The arm of a robot hangs on a crossed roller bearing, and this is its fixed outer ring, with 36 rollers of 6 x 5.8 mm on an 85 mm pitch circle, lying alternately at 45° either way, the worst pressing with 1.4 kN. Taking the housing's back face as zero, the ring stands from 8 to 26 mm, the rollers' centres lie at 14.5 mm, the turning inner ring is 84 mm across, and a 94 x 5 mm grease seal sits from 20.8 mm up. Outside it fits a 110 mm bore in the robot and a 110.01 mm recess below; on a 102 mm circle twelve M4 bolts pass through from 0°, and four M3 screws (from 75°) and a 3 mm dowel (82°) enter from below, where a 92 x 1.2 O-ring also seals.

Two half rings would be easy to fill with rollers, but their preload would then follow the bolt tension. I keep the ring in one piece, forged from 100Cr6, hardened through to 60 HRC and ground.

The rollers enter through a 9 mm radial hole at 105°, midway between two bolts. A roller lying at 45° measures about 8 mm across as it goes in. The hole is later closed by a plug, and a 3 mm hole parallel to the axis takes the plug's pin. That hole goes right through, so the pin can be driven out after the plug is ground.

The raceway is a 90° groove in an 86 mm bore, with a relief at its apex for the grinding wheel. The relief leaves 1.7 mm of steel to the M4 holes. The seal's seat has its own relief at the shoulder and a 20° lead-in at the top.

The part in CadQuery (millimetres):

```python
"""Outer ring."""

import math
import cadquery as cq

BREAK = 0.3  # edges, and the mouths of holes
LEAD = 0.5  # lead-in of pilots and seats
BEVEL = 1
PILOT_PLAY = 0.01  # the ground outside is this much under 110, and gauged to the recess below
M3 = 3
M3_PITCH = 0.5
M4_CLEAR = 4.5
SCREWS = 4  # M3, from below, set with thread locker
DOWEL_D = 3
GLAND_W = 1.6
GLAND_DEPTH = 0.9
LARGE_ORING = 92
HOUSING_D, HOUSING_TOP = 110, 26
HOUSING_PCD, HOUSING_BOLTS = 102, 12
HOUSING_SCREW_ANGLE, HOUSING_DOWEL_ANGLE = 75, 82
HOUSING_TAP_DEPTH, HOUSING_DOWEL_DEPTH = 6.5, 5.5
BRIM_TOP, BRIM_BORE = 8, 90
ROLLER_PCD = 85
ROLLER_Z = 14.5
ROLLER_D = 6
ROLLER_PLAY = 0.005  # the rollers' grade is chosen to turn this into a light preload
VEE = (ROLLER_D + ROLLER_PLAY) / math.sqrt(2)  # from a roller's centre to the apex of either groove
RELIEF_W, RELIEF_DEPTH = 0.8, 0.3  # grinding relief at each apex and under the main seal
OUTER_RING_BORE = 86
PLUG_D = 9
PLUG_ANGLE = 105
MAIN_SEAL_OD = 94
MAIN_SEAL_Z = 20.8
SEAL_LEAD_ANGLE, BORE_LEAD = 20, 1  # lead-in of the seal's bore


def turned(*corners):
    """An outline of (diameter, height) corners, revolved about z."""
    return (
        cq.Workplane("XZ")
        .polyline([(d / 2, z) for d, z in corners])
        .close()
        .revolve(360, (0, 0, 0), (0, 1, 0))
    )


def drill_point(d):
    return d / 2 / math.tan(math.radians(70))


def blind_hole(d, depth, pitch=0):
    """A hole with its drill point; a thread is drilled three pitches deeper at its core size."""
    core, floor = d - pitch, depth + 3 * pitch
    step = [(d, -depth), (core, -depth)] if pitch else []
    return turned(
        (0, 0), (d + BREAK, 0), (d, -BREAK / 2), *step, (core, -floor), (0, -floor - drill_point(core))
    ).val()


def vee_groove(land_d):
    """Corners of a 90 degree raceway in a bore with its relief, from below upward."""
    mouth = VEE - (land_d - ROLLER_PCD) / 2
    neck, floor = ROLLER_PCD + 2 * VEE - RELIEF_W, ROLLER_PCD + 2 * (VEE + RELIEF_DEPTH)
    half = [(land_d, mouth), (neck, RELIEF_W / 2), (floor, RELIEF_W / 2)]
    return [(d, ROLLER_Z - h) for d, h in half] + [(d, ROLLER_Z + h) for d, h in reversed(half)]


relief_d, relief_top = MAIN_SEAL_OD + 2 * RELIEF_DEPTH, MAIN_SEAL_Z + RELIEF_W
flare = 2 * BORE_LEAD * math.tan(math.radians(SEAL_LEAD_ANGLE))
outside = HOUSING_D - PILOT_PLAY

ring = turned(
    (BRIM_BORE, BRIM_TOP),
    (OUTER_RING_BORE, BRIM_TOP + BEVEL),
    *vee_groove(OUTER_RING_BORE),
    (OUTER_RING_BORE, MAIN_SEAL_Z),
    (relief_d, MAIN_SEAL_Z),
    (relief_d, relief_top),
    (MAIN_SEAL_OD, relief_top),
    (MAIN_SEAL_OD, HOUSING_TOP - BORE_LEAD),
    (MAIN_SEAL_OD + flare, HOUSING_TOP),
    (outside - 2 * BREAK, HOUSING_TOP),
    (outside, HOUSING_TOP - BREAK),
    (outside, BRIM_TOP + LEAD),
    (outside - 2 * LEAD, BRIM_TOP),
)

# face groove for the O-ring
ring = ring.cut(turned(
    (LARGE_ORING, BRIM_TOP),
    (LARGE_ORING, BRIM_TOP + GLAND_DEPTH),
    (LARGE_ORING + 2 * GLAND_W, BRIM_TOP + GLAND_DEPTH),
    (LARGE_ORING + 2 * GLAND_W, BRIM_TOP),
))

top = cq.Workplane("XY", origin=(0, 0, HOUSING_TOP))
# seen from below, angles run the other way
underside = cq.Workplane(cq.Plane(origin=(0, 0, BRIM_TOP), xDir=(1, 0, 0), normal=(0, 0, -1)))

ring = (
    ring.copyWorkplane(top)
    .polarArray(HOUSING_PCD / 2, 0, 360, HOUSING_BOLTS)
    .cskHole(M4_CLEAR, M4_CLEAR + 2 * BREAK, 90, depth=HOUSING_TOP - BRIM_TOP)
)

screw_hole = blind_hole(M3, HOUSING_TAP_DEPTH, M3_PITCH)
ring = (
    ring.copyWorkplane(underside)
    .polarArray(HOUSING_PCD / 2, -HOUSING_SCREW_ANGLE, 360, SCREWS)
    .cutEach(lambda loc: screw_hole.moved(loc), True)
)

dowel_hole = blind_hole(DOWEL_D, HOUSING_DOWEL_DEPTH)
ring = (
    ring.copyWorkplane(underside)
    .polarArray(HOUSING_PCD / 2, -HOUSING_DOWEL_ANGLE, 360, 1)
    .cutEach(lambda loc: dowel_hole.moved(loc), True)
)

# the rollers' loading hole
plug_x, plug_y = math.cos(math.radians(PLUG_ANGLE)), math.sin(math.radians(PLUG_ANGLE))
plug_plane = cq.Plane(
    origin=(HOUSING_D / 2 * plug_x, HOUSING_D / 2 * plug_y, ROLLER_Z),
    xDir=(0, 0, -1),
    normal=(plug_x, plug_y, 0),
)
ring = (
    ring.copyWorkplane(cq.Workplane(plug_plane))
    .pushPoints([(0, 0)])
    .cskHole(PLUG_D, PLUG_D + 2 * LEAD, 90, depth=HOUSING_D / 2)
)

# the plug's pin
ring = (
    ring.copyWorkplane(underside)
    .polarArray(HOUSING_PCD / 2, -PLUG_ANGLE, 360, 1)
    .cskHole(DOWEL_D, DOWEL_D + BREAK, 90, depth=HOUSING_TOP - BRIM_TOP)
)

result = ring
```
